Background: the top of a surveillance drone's nose covers the cruise motor's controller and the camera's mounting, and has to come off for service. Coordinates in mm: y aft, z up from the ground.

- Sections (y: half width, belly, back, exponent of the upper curve): -436: 75, 277, 413, 2.05; -340: 104, 249, 450, 2.2; -250: 118, 230, 473, 2.4; -130: 126, 216, 489, 2.9.
- It rests on the lower shell along a seam from z 368 (y -436) to z 377 (y -225).
- Firewall, 3 thick at y -436: M3 thread at z 383; opening 10.4 wide, z 390 to 430.
- Rear bulkhead, 3 thick at y -225: slots 10.4 x 4.4 at x ±75, z 442.
- The nose ring, fitted afterwards, bears down at z 398 with an M3 screw at y -447.
- A hatch 96 wide starts at y -346 and runs on aft across the bulkhead. Its lid is 1 thick, with an M3 screw at y -339 through a 9.8 boss.
- Removable with a hex key; 40 a year.

Since this shell must come off, it can't be bonded like a fixed skin. Two tongues at its rear enter the bulkhead's slots, and one screw through a 3 mm tab holds it to the firewall. The tongues reach 6 mm past the bulkhead's front face, so sliding the shell 8 mm forward frees them and it lifts away.

That slide sets the front rib's place. It stands 10 mm behind the firewall and still has 2 mm left when the shell is forward.

It is sintered in PA12 with a 1 mm wall and painted, because tongues, tab and hatch seat then come in one piece without a mould. A 10 mm wide lug passes through the firewall's opening and holds the insert for the nose ring. The hatch lies in a rebate 1.2 mm deep on a 6 mm ledge, so its 1 mm lid ends close to flush with the skin.

The part in build123d (millimetres):

```python
"""Upper nose shell."""

import math
from functools import cache
from build123d import *

CUT = Mode.SUBTRACT
LEFT, RIGHT = SIDES = (1, -1)
PLAY = 0.2  # round printed and laser-cut pieces
PLY = 3
LEAD_IN = 0.4  # chamfer on what is pushed home
CLEAR = {2: 2.4, 3: 3.4, 4: 4.5}  # clearance holes by screw size
INSERT_D = {3: 4, 4: 5.6}  # holes of standard heat-set inserts, by screw size
HULL = [(-482, 46, 294, 386, 2.0, 2.0), (-436, 75, 277, 413, 2.05, 2.05), (-340, 104, 249, 450, 2.2, 2.2),
        (-250, 118, 230, 473, 2.4, 2.3), (-130, 126, 216, 489, 2.9, 2.4), (0, 126, 215, 489, 3.4, 2.5),
        (140, 117, 234, 483, 3.9, 2.5), (300, 101, 274, 476, 4.4, 2.8), (450, 83, 318, 469, 4.1, 2.9),
        (590, 63, 359, 467, 3.7, 2.7), (720, 44, 393, 466, 3.1, 2.3), (840, 31, 406, 463, 2.7, 2.3), (962, 18, 414, 458, 2.4, 2.3)]
WALL = 1
FRAMES = [(-436, 368), (-225, 377), (152, 408), (305, 416), (590, 422)]  # y of each bulkhead, height of the side seam there
FIREWALL_Y, BATTERY_FRAME_Y, WING_FRAME_Y, WAIST_FRAME_Y, TAIL_FRAME_Y = (y for y, _ in FRAMES)
FLANGE, FLANGE_T = 7, 1.4  # flanges along the edges, not bonded on this shell: depth inside the wall, thickness
HATCHES = FRONT_HATCH, CENTRE_HATCH, REAR_HATCH, BELLY_HATCH = (-346, -146, 96, 1), (-16, 68, 180, 1), (166, 290, 124, 1), (-134, 94, 144, -1)  # y from and to, width, and the way each looks: up (1) or down (-1)
LEDGE = 6
HATCH_SCREW = 7
PAYLOAD_YS = (-73, -3)
END_SCREWS = {FRONT_HATCH: [0], CENTRE_HATCH: [-50, 50], REAR_HATCH: [], BELLY_HATCH: [0]}  # x at both ends
SIDE_SCREWS = {FRONT_HATCH: [], CENTRE_HATCH: [], REAR_HATCH: [192, 264], BELLY_HATCH: PAYLOAD_YS}  # y on both sides
COWL_SLIDE, COWL_TAB, COWL_SCREW_Z, COWL_TONGUE = 8, 3, 383, (75, 442, 10, 4)  # the upper nose shell comes off; tongue: x, z, width, height
RING_SCREW_Y, RING_LUGS = -447, ((398, 1), (293, -1))  # face of each lug, and the way it looks
LUG_W = 10
LUG_T = 8


def block(x0, x1, y0, y1, z0, z1):
    return Solid.make_box(abs(x1 - x0), abs(y1 - y0), abs(z1 - z0), Plane((min(x0, x1), min(y0, y1), min(z0, z1))))


def barrel(d, start, end):
    way = Vector(end) - Vector(start)
    return Solid.make_cylinder(d / 2, way.length, Plane(start, z_dir=way))


def post(d, x, y, z0, z1):
    return barrel(d, (x, y, z0), (x, y, z1))


def lengthwise(d, x, z, y0, y1):
    return barrel(d, (x, y0, z), (x, y1, z))


def bore(d, mouth, bottom):
    """A hole with a lead-in at its mouth."""
    way = Vector(bottom) - Vector(mouth)
    profile = Wire.make_polygon([(0, 0, 0), (d / 2 + LEAD_IN, 0, 0), (d / 2, 0, LEAD_IN), (d / 2, 0, way.length), (0, 0, way.length)])
    return Plane(mouth, z_dir=way).location * Solid.revolve(Face(profile), 360, Axis.Z)


def insert_hole(d, x, y, z, way):
    """The seat of a heat-set insert under a face at z that looks up (1) or down (-1), with room for the screw's tip."""
    return bore(INSERT_D[d], (x, y, z), (x, y, z - way * (2 * d + 0.5)))


def at(point, z=(0, 0, 1), x=None):
    return Plane(point, z_dir=z, x_dir=x or ((0, 1, 0) if abs(Vector(z).normalized().X) > 0.5 else (1, 0, 0))).location


def faired(rows, y):
    """The row at y, on curves through the given rows that never overshoot them."""
    rates = [[(v - u) / (b[0] - a[0]) for u, v in zip(a, b)] for a, b in zip(rows, rows[1:])]
    slopes = [rates[0], *([2 * p * q / (p + q) if p * q > 0 else 0 for p, q in zip(a, b)] for a, b in zip(rates, rates[1:])), rates[-1]]
    k = max(0, min(len(rows) - 2, sum(row[0] <= y for row in rows) - 1))
    h = rows[k + 1][0] - rows[k][0]
    t = (y - rows[k][0]) / h
    return [(1 + 2 * t) * (1 - t) ** 2 * a + t * (1 - t) ** 2 * h * p + t * t * (3 - 2 * t) * b + t * t * (t - 1) * h * q
            for a, b, p, q in zip(rows[k], rows[k + 1], slopes[k], slopes[k + 1])][1:]


def hull_row(y, inset=0):
    half, belly, back, above, below = faired(HULL, y)
    step = [inset * math.hypot(1, b - a) for a, b in zip(faired(HULL, y - 0.5), faired(HULL, y + 0.5))]
    return half - step[0], belly + step[1], back - step[2], above, below


def hull_half_width(y, z, inset=0):
    half, belly, back, above, below = hull_row(y, inset)
    rise = (2 * z - belly - back) / (back - belly)
    power = above if rise > 0 else below
    return half * (1 - abs(rise) ** power) ** (1 / power)


def skin_height(x, y, way):
    """The height of the back (1) or the belly (-1)."""
    half, belly, back, above, below = hull_row(y)
    power = above if way > 0 else below
    return (belly + back + way * (back - belly) * (1 - abs(x / half) ** power) ** (1 / power)) / 2


def hull_section(y, inset=0):
    half, belly, back, above, below = hull_row(y, inset)
    steps, points = 20, []
    for k in range(steps + 1):
        across, up = math.sin(k * math.pi / steps), -math.cos(k * math.pi / steps)
        power = above if up > 0 else below
        reach = (abs(across) ** power + abs(up) ** power) ** (-1 / power)
        points.append((half * reach * across, (belly + back) / 2 + (back - belly) / 2 * reach * up))
    pace = half * math.pi / steps
    return Wire([Edge.make_spline([Vector(side * x, y, z) for x, z in points[::side]], [Vector(side * pace, 0, 0), Vector(-side * pace, 0, 0)],
                                  parameters=list(range(steps + 1)), scale=False) for side in SIDES])


@cache
def hull(inset, y0, y1):
    steps = max(6, round((y1 - y0) / 28))
    return Solid.make_loft([hull_section(y0 + (y1 - y0) * k / steps, inset) for k in range(steps + 1)])


def ring_rib(y, thickness=FLANGE_T, depth=FLANGE):
    """A rib that stands in from the skin, from y aft."""
    with BuildPart() as rib:
        add(block(-150, 150, y, y + thickness, 150, 550))
        extrude(Face(hull_section(y, WALL + depth)), thickness, dir=(0, 1, 0), mode=CUT)
    return rib.part


def side_strips(start, end, inset, height):
    """A strip along each side, between two points (y, z), from outside to a depth under the skin."""
    line = [[a + (b - a) * k / 6 for a, b in zip(start, end)] for k in range(7)]
    edge = [Vector(hull_half_width(y, z, inset), y, z - height / 2) for y, z in line]
    outside = [edge[-1], Vector(150, edge[-1].Y, edge[-1].Z), Vector(150, edge[0].Y, edge[0].Z), edge[0]]
    strip = Solid.extrude(Face(Wire([Edge.make_spline(edge), *Wire.make_polygon(outside, close=False).edges()])), (0, 0, height))
    return [strip, strip.mirror(Plane.YZ)]


def seam_flanges(bay, clear):
    (y0, z0), (y1, z1) = FRAMES[bay:bay + 2]
    ends = [(y, z0 + (z1 - z0) * (y - y0) / (y1 - y0)) for y in (y0 + PLY / 2 + 0.5 + clear, y1 - PLY / 2 - 0.5)]
    return side_strips(*ends, WALL + FLANGE, 2 * FLANGE_T)


def shell(bay, way, inside=(), outside=(), hollows=(), clear=0):
    """The upper (1) or lower (-1) skin between two bulkheads, with its flanges, the ribs and bosses inside it, and what stands out from it; its front rib stands clear of the bulkhead by so much."""
    (y0, z0), (y1, z1) = FRAMES[bay:bay + 2]
    with BuildPart() as room:
        add([hull(WALL, y0 - 2, y1 + 2), *hollows])
        add([ring_rib(y0 + PLY / 2 + clear), ring_rib(y1 - PLY / 2 - FLANGE_T), *seam_flanges(bay, clear), *inside], mode=CUT)
    with BuildPart() as skin:
        add(hull(0, y0, y1))
        split(bisect_by=Plane((0, y0, z0), z_dir=(0, z0 - z1, y1 - y0)), keep=Keep.TOP if way > 0 else Keep.BOTTOM)
        if outside:
            add(outside)
        add(room.part, mode=CUT)
    return skin.part


def hatch_prism(hatch, grow=0):
    y0, y1, width, way = hatch
    with BuildPart() as prism:
        with BuildSketch(Plane.XY.offset(425 if way > 0 else 180)):
            with Locations((0, (y0 + y1) / 2)):
                RectangleRounded(width + 2 * grow, y1 - y0 + 2 * grow, 8 + grow)
        extrude(amount=80)
    return prism.part


@cache
def hatch_layer(hatch, grow, depth):
    """All that lies over the hatch's outline, down to a depth under the skin."""
    return hatch_prism(hatch, grow) - hull(depth, hatch[0] - 10, hatch[1] + 10)


def hatch_screws(hatch):
    """The seat of each screw of a hatch: z looks out of the skin, and x toward the nearest edge. The lid's boss reaches 3 under it."""
    y0, y1, width, way = hatch
    spots = [(x, y, (0, s, 0)) for y, s in ((y0 + HATCH_SCREW, -1), (y1 - HATCH_SCREW, 1)) for x in END_SCREWS[hatch]]
    spots += [(s * (width / 2 - HATCH_SCREW), y, (s, 0, 0)) for y in SIDE_SCREWS[hatch] for s in SIDES]
    return [at((x, y, way * (math.floor(way * skin_height(x, y, way)) - 2)), (0, 0, way), edge) for x, y, edge in spots]


def hatch_ledge(hatch, which=slice(None)):
    return [hatch_layer(hatch, 3, 2 * WALL + PLAY), *(seat * block(-4.5, 12, -5, 5, -11, 9) for seat in hatch_screws(hatch)[which])]


def hatch_opening(hatch, which=slice(None)):
    """What the hatch takes out of a shell: its rebate, the way in, and the seats of the bosses and inserts."""
    seats = hatch_screws(hatch)[which]
    way_in = hatch_prism(hatch, -LEDGE).cut(*(seat * block(-4.5, 12, -5, 5, -90, -3) for seat in seats))
    return [hatch_layer(hatch, 0, WALL + PLAY), way_in, *(seat * post(10.6, 0, 0, -3, 9) for seat in seats), *(seat * insert_hole(3, 0, 0, -3, 1) for seat in seats)]


def frame_lug(x, face, way, screw_y, frame_y):
    """A shell's lug that reaches through a bulkhead for a screw of the piece beyond, and its root."""
    x0, x1, back = x - LUG_W / 2, x + LUG_W / 2, math.copysign(1, frame_y - screw_y)
    return (block(x0, x1, screw_y - back * 5, frame_y + back * 9, face, face - way * LUG_T),
            block(x0, x1, frame_y + back * PLY / 2, frame_y + back * 9, face - way * 4, face + way * 30))


def cowl_tongues(y0, y1, rise=0):
    x, z, width, height = COWL_TONGUE
    return [block(s * (x - width / 2), s * (x + width / 2), y0, y1, z - height / 2, z + height / 2 + rise) for s in SIDES]


face, way = RING_LUGS[0]
lug, root = frame_lug(0, face, way, RING_SCREW_Y, FIREWALL_Y)
front, back = FIREWALL_Y - PLY / 2, BATTERY_FRAME_Y - PLY / 2
with BuildPart() as piece:
    add(shell(0, 1, [root, *cowl_tongues(back - 6, back, 30), *hatch_ledge(FRONT_HATCH, slice(1))], clear=COWL_SLIDE + 2))
    add([lug, block(-LUG_W / 2, LUG_W / 2, front - COWL_TAB, front, COWL_SCREW_Z - 5, face), *cowl_tongues(back - 5, back + COWL_SLIDE - 2)])
    add([*hatch_opening(FRONT_HATCH, slice(1)), insert_hole(3, 0, RING_SCREW_Y, face, way), lengthwise(CLEAR[3], 0, COWL_SCREW_Z, front - COWL_TAB, front)], mode=CUT)

result = piece.part
```
